- Job: a renewable sliding surface between a grinder's steel platen and the back of its abrasive belt.
- Datum: centre of the platen's face; X along the belt's run, Z towards the belt.
- Platen: flat steel at Z = 0, from X = -145 to +145 mm and Y = -50 to +50 mm, with square corners. Cover all of it; no drilling.
- Belt: 100 mm wide, centred on Y = 0, moving towards +X at 19 m/s. Its back may run at Z = 2.5 mm at most, with nothing standing above the sliding face.
- Load: 150 N towards the platen on any 50 x 50 mm patch; drag along +X must stay under 40 N.
- Runs dry, with the platen at up to 100 °C.
- Stored for months in a dusty drawer, then fitted by hand.
- Mass as supplied: 60 g at most.
- 5,000 needed a year.

Dry sliding under 40 N of drag at a 150 N push needs friction below 0.27. Graphite in resin, ordered at 0.2 at most, gives 30 N. I carry it on cotton canvas, since a solid graphite plate within 60 g would be thin and brittle.

With no holes allowed, double-sided tape over the whole back holds the cloth, and a paper liner keeps dust off until fitting. Coat 0.9, canvas 0.6, tape 0.2 and liner 0.2 mm make 1.9 mm and 50 g. With the liner peeled, the belt runs at 1.7 mm.

The outline is a plain 290 x 100 mm rectangle, which covers the platen if it is laid true, and adhesive reaches the edge where the belt arrives. The laminate comes on a roll, and at 5,000 a year a steel-rule die pays: one stroke cuts all the plies flush. The warp lies along X to take the drag. Local shear in the tape could reach 30 N / 2,500 mm² = 12 kPa if the canvas spread nothing, so the bond needs a hot test.

The model, in build123d:

```python
"""Graphite cloth. Sliding face up. One cut through all plies leaves them flush, with adhesive out to every edge."""

from build123d import *

LENGTH = 290  # along the belt's run and the canvas's warp
WIDTH = 100   # that of a 100 x 1220 (4 x 48 inch) abrasive belt
FRICTION = 0.2  # belt's back on graphite
PLATEN_C = 100  # under hard grinding
PLIES = [
    {"ply": "sliding coat", "mm": 0.9, "g_per_m2": 900,
     "grade": f"natural flake graphite, 65% by weight in resin binder, lasting 150 C, friction {FRICTION} at most"},
    {"ply": "canvas", "mm": 0.6, "g_per_m2": 400,
     "grade": "X-weight cotton, warp along the roll"},
    {"ply": "tape", "mm": 0.2, "g_per_m2": 240,
     "grade": f"acrylic adhesive on both sides of polyester, lasting 120 C, 12 kPa in shear on steel at {PLATEN_C} C"},
    {"ply": "liner", "mm": 0.2, "g_per_m2": 180,
     "grade": "the tape's own tan siliconised kraft paper, left on until the strip is fitted"},
]
HEIGHT = round(sum(ply["mm"] for ply in PLIES), 2)

with BuildPart() as cloth:
    with BuildSketch():
        Rectangle(LENGTH, WIDTH)
    extrude(amount=HEIGHT)

result = cloth.part
```
